This piece closes the end of a roof beam and joins it to a post in a robot's frame. Take the beam's centre line as datum. The beam is a tube 101.6 wide, 133.35 high and 4 in the wall, and it is welded to your piece all round.

The post is 114.3 wide. Its face has six M8 threads, at −26, 0 and +26 across and 88 above and below the datum, and a 10 mm dowel on the datum that carries the beam until the screws are in. Beams come out of welding up to 2 mm off, and we cannot machine them afterwards, though we can drill in a jig. So they are made short, and at each end a slotted steel shim, chosen from 0 to 3.8 mm to suit the gap, goes between your piece and the post. The joint carries about 0.5 kN downward and 0.1 kN of sideways shaking. 160 a year.

A flat plate does this, laser-cut from 6.35 mm S235. It is 109.6 wide, 4 mm more than the beam on each side, which gives the weld a ledge and still stays within the post. The height is 206: the screw rows at ±88 plus 15 mm of edge.

Welding moves things, so the blank is cut with only its vent. The six 9 mm screw holes and the 10.3 mm dowel eye are drilled in a jig after welding. That leaves each M8 screw 0.5 mm to spare all round. Drilling cannot mend the beam's length; the shim takes that up, so that the screws clamp solid steel and don't pull the post over. The 7 mm vent, 20 above centre, opens into the tube and lets hot air out while the end is welded shut.

At 8 kN a screw and a friction of 0.15, the joint holds 6 × 8 × 0.15 = 7 kN against 0.5 kN.

The part in build123d (millimetres):

```python
"""Beam plate."""

from build123d import *

CLEAR = {3: 3.4, 4: 4.5, 5: 5.5, 6: 6.6, 8: 9, 10: 11, 12: 13.5}
BEAM_W = 101.6
BEAM_WALL = 4
PLATE_T = 6.35
PLATE_EDGE = 15
PLATE_VENT, PLATE_VENT_Y = 7, 20  # vents the tube for welding
FRAME_BOLT = 8
BOLT_PITCH = 26
PLATE_EYE = 10.3
BEAM_ROWS = (-88, 88)
BEAM_PLATE_W = BEAM_W + 2 * BEAM_WALL
CUT = Mode.SUBTRACT


def bolt_pattern(rows):
    return [(k * BOLT_PITCH, row) for row in rows for k in (-1, 0, 1)]


def plate_holes(rows, eye=True):
    """The holes that an end plate gets after welding, as (x, y, diameter)."""
    return [(x, y, CLEAR[FRAME_BOLT]) for x, y in bolt_pattern(rows)] + [(0, 0, PLATE_EYE)] * eye


width = BEAM_PLATE_W
rows = BEAM_ROWS
holes = plate_holes(BEAM_ROWS)

with BuildPart() as plate:
    with BuildSketch():
        with Locations((0, sum(rows) / 2)):
            RectangleRounded(width, rows[1] - rows[0] + 2 * PLATE_EDGE, 5)
        with Locations((0, PLATE_VENT_Y)):
            Circle(PLATE_VENT / 2, mode=CUT)
    extrude(amount=PLATE_T)
    for x, y, d in holes:
        with Locations((x, y, PLATE_T)):
            Hole(d / 2)

result = plate.part
```
